- This part holds a sweeper's air filter down on its foam seal, and carries the vibration motor that shakes it clean.
- Datum: filter centre, on the deck it stands on.
- Filter: 400 × 400 × 70 mm, with a clear area of 360 × 360. There its pleats end 12 mm below its top, which leaves room for the motor's nuts and bolt ends, 9 mm deep. On its squeezed seal its top is 74 mm above the deck. Air leaves upward.
- Four rubber buffers, 20 mm high with M6 threads, stand at 150 mm lengthways and 228 mm sideways from centre.
- Motor: 0.7 kg, base 56 mm wide, two M6 screws 62 mm either side of centre, across the machine.
- Filter and part must shake together, and come out by hand through an opening 410 mm long and 500 mm wide.
- Damp, dusty air. 150 a year.

The part has to bridge the filter, yet stand beside it on the buffers. One sheet of 3 mm S235 with four bends does both. Two feet lie on the buffers at 20 mm, two walls rise beside the filter, and the top presses on it at 74 mm. The walls clear the filter by 3.5 mm on each side, so it drops in easily.

Two windows of 146 × 360 mm leave the air free as far as the edges of the filter's clear area. Between them a 68 mm strip remains, just wider than the 56 mm motor, whose shaking reaches the filter through its rim. Strips 18 mm wide close the two ends.

The outside is 396 × 488 mm, which passes the 410 × 500 opening. All holes are 6.6 mm for M6. The sheet is laser cut, bent and zinc plated, with no welds.

The part in build123d (millimetres):

```python
"""Shaker frame. It presses the filter on its foam, and stands on four rubber buffers: filter and frame shake as one."""

from math import atan2, degrees, dist, radians, tan
from build123d import *

X = Vector(1, 0, 0)
Z = Vector(0, 0, 1)
SIDES = (-1, 1)  # left, right
CLEAR = {3: 3.4, 4: 4.5, 5: 5.5, 6: 6.6, 8: 9, 10: 11, 12: 13.5, 14: 15.5, 16: 17.5}  # clearance holes, ISO 273 medium


def walk(start, heading, steps, inset=0):
    """Stations (point, heading) at the ends of a curve's steps, inset to its right."""
    p, out = Vector(*start), []
    for step in [0, *steps]:
        way = X.rotate(Axis.Z, heading)
        if isinstance(step, tuple):
            arm = Z.cross(way) * step[0] * (1 if step[1] > 0 else -1)
            p, heading = p + arm - arm.rotate(Axis.Z, step[1]), heading + step[1]
        else:
            p = p + way * step
        out.append((p + X.rotate(Axis.Z, heading - 90) * inset, heading))
    return out


def curve(start, heading, steps, inset=0):
    """The lines and arcs of such a curve."""
    at = walk(start, heading, steps, inset)
    return [Edge.make_tangent_arc(a, X.rotate(Axis.Z, h), b) if isinstance(step, tuple) else Edge.make_line(a, b) for step, (a, h), (b, _) in zip(steps, at, at[1:])]


def window(size, at=(0, 0), grow=0):
    with BuildSketch() as shape:
        with Locations(at):
            RectangleRounded(size[0] + 2 * grow, size[1] + 2 * grow, size[2] + grow)
    return shape.sketch


def bent(points, radius):
    """The curve through corner points, with every corner rounded: (start, heading, steps)."""
    headings = [degrees(atan2(b[1] - a[1], b[0] - a[0])) for a, b in zip(points, points[1:])]
    turns = [(b - a + 180) % 360 - 180 for a, b in zip(headings, headings[1:])]
    cuts = [0, *(radius * tan(radians(abs(turn)) / 2) for turn in turns), 0]
    steps = []
    for k, (a, b) in enumerate(zip(points, points[1:])):
        steps += [dist(a, b) - cuts[k] - cuts[k + 1], *[(radius, turn) for turn in turns[k:k + 1]]]
    return points[0], headings[0], steps


def band(start, heading, steps, t):
    """The section of a sheet t thick whose middle follows a curve."""
    one, other = curve(start, heading, steps, t / 2), curve(start, heading, steps, -t / 2)
    return Face(Wire([*one, *other, Edge.make_line(one[0] @ 0, other[0] @ 0), Edge.make_line(one[-1] @ 1, other[-1] @ 1)]))


def folded(points, t, r=None):
    """The section of a sheet that is folded at the corners of its middle line, with inside radius r."""
    return band(*bent(points, (r or t) + t / 2), t)


def holes_at(plane, points, d, depth=None):
    """Holes along a plane's normal: right through, or from the plane down to a depth."""
    return [Solid.make_cylinder(d / 2, depth or 6000, Plane(plane.location * Pos(*tuple(p)[:2], -(depth or 3000)))) for p in points]


def both_sides(half):
    """An outline that is symmetric about its y axis, from the corners of one half."""
    return [*half, *[(-x, y) for x, y in half[::-1]]]


CLINCH = {5: (6.4, 8.7, 2), 6: (8.7, 11, 4)}  # the sweeper's clinch nuts, by thread: hole, body, its height; this part has none
TAPE_GAP = CLINCH[6][2]  # the filter's seal, squeezed: as thick as an M6 clinch nut is high


def feet(place, size, d):
    """The two screws through a unit's base, beyond its ends."""
    return [(place[0], place[1] + s * (size[1] / 2 + d + 1)) for s in SIDES]


FILTER = (400, 400, 70)
BUFFER_H = 20
BUFFERS = [(x, s * 228) for x in (-150, 150) for s in SIDES]
SHAKER, SHAKER_T, SHAKER_H = ((0, 0), (56, 110, 56), 6), 3, TAPE_GAP + FILTER[2]

t, y = SHAKER_T, FILTER[1] / 2 + 5
half = [(-BUFFERS[1][1] - 16, BUFFER_H + t / 2), (-y, BUFFER_H + t / 2), (-y, SHAKER_H + t / 2)]
with BuildPart() as frame:
    extrude(Plane.YZ * folded(both_sides(half), t), amount=FILTER[0] / 2 - 2, both=True)
    extrude([window((146, 360, 15), (s * 107, 0)).face() for s in SIDES], amount=2 * SHAKER_H, mode=Mode.SUBTRACT)
    add(holes_at(Plane.XY, BUFFERS + feet(*SHAKER), CLEAR[6]), mode=Mode.SUBTRACT)

result = frame.part
```
